- The face to which customers bolt their grippers, at the end of a robot arm. 500 a year.
- Tool side, ISO 9409-1-31.5-4-M5: pilot 40 h8, recess 20 H7, four M5 threads on a 31.5 mm circle, and a 5 H7 pin hole on that circle, midway between two threads.
- Robot side: a reducer's output, with a 7 mm centre hole, six M3 threads on a 14 mm circle, and a 4 mm dowel hole 4 mm deep, 13.5 mm from the axis on the side opposite the pin hole and midway between two of the M3 threads. An O-ring takes up the first 1.3 mm of the centre hole, and from 3.5 mm down the head of the input shaft's screw turns in it. The reducer's fixed housing stands 6 mm forward of the output face, with a 40.6 mm bore round the flange.
- Peak torque 16 N m; tool and part together 3 kg, centred up to 50 mm in front.
- Tools are changed often, in oily surroundings.
- The tool pilot must run true within 0.03 mm to the spigot on the flange's robot side.

Frequent tool changes wear threads and pilots, so I take C45 steel, turned from bar and blackened. The M5 threads are 8 mm deep.

The flange has to be screwed to the reducer from the front, and the standard's 20 mm recess is the only way in. Six M3 heads on a 14 mm circle reach out to 9.75 mm from the axis, just inside its 10 mm. The recess is 9 mm deep in a 12 mm flange and leaves a 3 mm floor under the heads. Of those 12 mm, 6 stand out of the housing for the tool's pilot.

Small screws on so small a circle shouldn't carry the torque by friction alone. A 4 mm dowel at 13.5 mm takes 16 / 0.0135 = 1.2 kN, which is 94 MPa in shear. It also sets the flange's angle, so the pin hole always points the same way.

A spigot of 6.97 mm, 3 mm long, centres the piece in the reducer; it reaches past the O-ring and ends 0.5 mm short of the turning screw. It is turned with the flange held on its finished pilot, which keeps the two true within 0.03 mm. Its play of 0.03 mm in the reducer can add as much run-out again once the flange is fitted.

The model, in CadQuery:

```python
"""Tool flange."""

import math
import cadquery as cq

PLAY = 0.03
LEAD_IN = 0.5
TIGHT = 0.03
PITCH = {3: 0.5, 4: 0.7, 5: 0.8, 6: 1, 8: 1.25, 12: 1.75}
CLEAR = {3: 3.4, 4: 4.5, 5: 5.5, 6: 6.6, 8: 9, 10: 11}

J6_CENTRE = 7               # the hole in the output flange
J6_OUTPUT = (14, 6, 3)      # bolt circle, count, thread
TOOL_BOLT, TOOL_BOLT_DEEP, TOOL_PIN_DEEP = 5, 8, 7
TOOL_D, TOOL_THICK, TOOL_RECESS, TOOL_DEEP, TOOL_CIRCLE, TOOL_PIN = 40, 12, 20, 9, 31.5, 5      # ISO 9409-1-31.5-4-M5
TOOL_SPIGOT, TOOL_DOWEL, TOOL_DOWEL_X = 3, (4, 8), -13.5    # the dowel clocks the flange on the J6 output and carries its torque
TOOL_FLOOR, TOOL_DOWEL_SUNK = TOOL_THICK - TOOL_DEEP, TOOL_DOWEL[1] / 2 + 0.5


def turned(profile):
    """A solid of revolution about z from its (radius, z) corners."""
    return cq.Workplane("XZ").polyline(profile).close().revolve(360, (0, 0), (0, 1))


def stepped(d, depth, core, core_depth):
    """The room of a threads or reamed hole and the drilled hole under it, with its mouth at z = 0."""
    point = core_depth + core / 2 * math.tan(math.radians(20))
    return turned([(0, 0), (d / 2, 0), (d / 2, -depth), (core / 2, -depth), (core / 2, -core_depth), (0, -point)])


def tap(d, depth):
    return stepped(d, depth, d - PITCH[d], depth + 2 * PITCH[d])


def ream(d, depth):
    return stepped(d, depth, round(d - 0.2, 1), depth + 1)


spigot_r = (J6_CENTRE - PLAY) / 2
body = turned([
    (0, -TOOL_SPIGOT),
    (spigot_r - LEAD_IN, -TOOL_SPIGOT),
    (spigot_r, -TOOL_SPIGOT + LEAD_IN),
    (spigot_r, 0),
    (TOOL_D / 2, 0),
    (TOOL_D / 2, TOOL_THICK - LEAD_IN),
    (TOOL_D / 2 - LEAD_IN, TOOL_THICK),
    (TOOL_RECESS / 2 + LEAD_IN, TOOL_THICK),
    (TOOL_RECESS / 2, TOOL_THICK - LEAD_IN),
    (TOOL_RECESS / 2, TOOL_FLOOR),
    (0, TOOL_FLOOR),
])

# tool screws
screw = tap(TOOL_BOLT, TOOL_BOLT_DEEP).translate((TOOL_CIRCLE / 2, 0, TOOL_THICK))
for k in range(4):
    body = body.cut(screw.rotate((0, 0, 0), (0, 0, 1), 45 + 90 * k))

# tool pin
body = body.cut(ream(TOOL_PIN, TOOL_PIN_DEEP).translate((TOOL_CIRCLE / 2, 0, TOOL_THICK)))

# dowel
body = body.cut(
    ream(TOOL_DOWEL[0] - TIGHT, TOOL_DOWEL_SUNK)
    .rotate((0, 0, 0), (1, 0, 0), 180)
    .translate((TOOL_DOWEL_X, 0, 0))
)

# J6 output screws
circle, count, thread = J6_OUTPUT
body = body.cut(
    cq.Workplane("XY")
    .polarArray(circle / 2, 180 / count, 360, count)
    .circle(CLEAR[thread] / 2)
    .extrude(TOOL_FLOOR)
)

result = body
```
